- Swinging arm in a circuit breaker's spring drive. It guides the pin on which a cam's roller runs, while two links on the same pin take the push to the main shaft.
- Datum: the rocker's axis, a fixed journal 12 mm in diameter with 22.7 mm of length between its shoulder and its clip.
- The pin is 10 mm in diameter. The main shaft's crank has a radius of 42 mm, and the rocker must move parallel to it.
- Swing: from 35° above the forward horizontal to 15° below, in about 50 ms.
- The roller, 28 mm in diameter and 10 mm wide, sits in the middle of the pin. The links run outside the rocker, 23 mm apart.
- The cam's nose passes 20 mm from the rocker's axis.
- Roller load about 100 N m / 42 mm = 2.4 kN, in shocks; an estimate still to be tested.
- 10,000 operations. 1,500 a year.

Since the links leave from the roller's own pin, the rocker only has to keep that pin on its arc. It is pushed and pulled along its length and hardly bent, so it can be slim.

It is a fork 22.5 mm wide with a 10.5 mm slot, which leaves the roller 0.25 mm of play on each side between two 6 mm cheeks. The pin's hole is 42 mm from the pivot, to match the crank. The cheeks end 11 mm or less from the pin's centre, so the roller stands at least 3 mm proud and the cam touches nothing else. The hub's radius is 12 mm, but the corners of the slot's flat root stand 16.8 mm from the axis, so the rocker stays about 3 mm clear of the cam's nose.

If all 2.4 kN ran along the arm, the cheeks would see about 19 MPa across the pin hole (127 mm²).

The load comes as 10,000 shocks, so I drop forge the arm from C45, with the grain running along it. The flanks keep 5° of draft; only faces, bores and slot are milled.

CAD program (CadQuery, mm):

```python
"""Rocker."""

from math import acos, cos, degrees, radians, sin
import cadquery as cq


def polar(centre, radius, angle):
    return centre[0] + radius * cos(radians(angle)), centre[1] + radius * sin(radians(angle))


PIN_D = 10
EYE_R = 11
CHEEK_T = 6
FORK_GAP = 10.5
FORK_W = FORK_GAP + 2 * CHEEK_T
FORGE_DRAFT = 5
ROCKER_HUB_R = 12
DRIVE_CRANK = (42, 35)
STUD_JOURNAL = 12


def arm_face(hub_r, length, eye_r):
    """A hub at the origin and an eye along x, joined by their tangents."""
    lean = degrees(acos((hub_r - eye_r) / length))
    hub, eye = (0, 0), (length, 0)
    return (
        cq.Workplane("XY")
        .moveTo(*polar(hub, hub_r, lean))
        .threePointArc((-hub_r, 0), polar(hub, hub_r, -lean))
        .lineTo(*polar(eye, eye_r, -lean))
        .threePointArc((length + eye_r, 0), polar(eye, eye_r, lean))
        .close()
    )


def crank_forging(radius, hub_r, width):
    half = arm_face(hub_r, radius, EYE_R).extrude(width / 2, taper=FORGE_DRAFT)
    return half.mirror("XY", union=True)


radius = DRIVE_CRANK[0]
width = FORK_W
eye_d = PIN_D
hub_r = ROCKER_HUB_R
shaft_d = STUD_JOURNAL
fork_root = ROCKER_HUB_R

fork_slot = (
    cq.Workplane("XY")
    .box(2 * radius - fork_root, 2 * hub_r, FORK_GAP, centered=(False, True, True))
    .translate((fork_root, 0, 0))
)

result = (
    crank_forging(radius, hub_r, width)
    .cut(fork_slot)
    .cut(cq.Workplane("XY").circle(shaft_d / 2).extrude(width, both=True))
    .cut(cq.Workplane("XY").center(radius, 0).circle(eye_d / 2).extrude(width, both=True))
)
```
